Behind an outdoor robot's sensor box is a service opening, where a fitter reaches the plugs. It needs a removable lid.

- Opening: 112 wide × 96 high, the datum being its centre.
- Eight M4 standoffs, 7.1 mm across, stand 2 mm out of the wall: at ±66 across with ±58 up, at ±66 on the level centreline, and at ±58 on the upright one.
- Seal: closed-cell sponge, 3 mm thick, squeezed to 2 by the standoffs. It then pushes back with about 30 kPa and must stay evenly squeezed to 0.1 mm.
- Flat wall available: ±80 across, ±72 up and down.
- Rain, sun and hose jets to IP55; handled with bare hands.
- One a robot, 200 a year.

The standoffs already set the squeeze, so the lid can be a flat plate if it is stiff enough between screws. I make it 152 × 136 mm, which puts 10 mm of metal outside every screw centre and gives the sponge a frame 20 mm wide round the opening.

That frame has 9,920 mm², so it pushes with about 300 N, or 37 N a screw. Along an edge the screws are at most 66 mm apart. A 20 mm strip of 2 mm aluminium, continuous over them, bows about 0.07 mm under 0.6 N/mm, within the limit.

So 2 mm 5052 sheet is enough and no folded rim is needed. The laser cuts the outline with 4 mm corners and eight 4.5 mm clearance holes. Tumbling then breaks the edges for bare hands, before powder coating.

The model, in CadQuery:

```python
"""Box cover. Comes off for the plugs of the sonars and the slip ring. It seats on eight standoffs, which set the sponge's squeeze."""

import cadquery as cq

CLEAR = {3: 3.4, 4: 4.5, 5: 5.5, 6: 6.6, 8: 9}
PANEL_T = 2
BOX_COVER = (76, 68)
BOX_COVER_SCREWS = [(s * 66, k * 58) for s in (-1, 0, 1) for k in (-1, 0, 1) if s or k]

result = (
    cq.Workplane("XY")
    .rect(2 * BOX_COVER[0], 2 * BOX_COVER[1])
    .extrude(PANEL_T)
    .edges("|Z")
    .fillet(4)
    .faces(">Z")
    .workplane(origin=(0, 0, PANEL_T))
    .pushPoints(BOX_COVER_SCREWS)
    .hole(CLEAR[4])
)
```
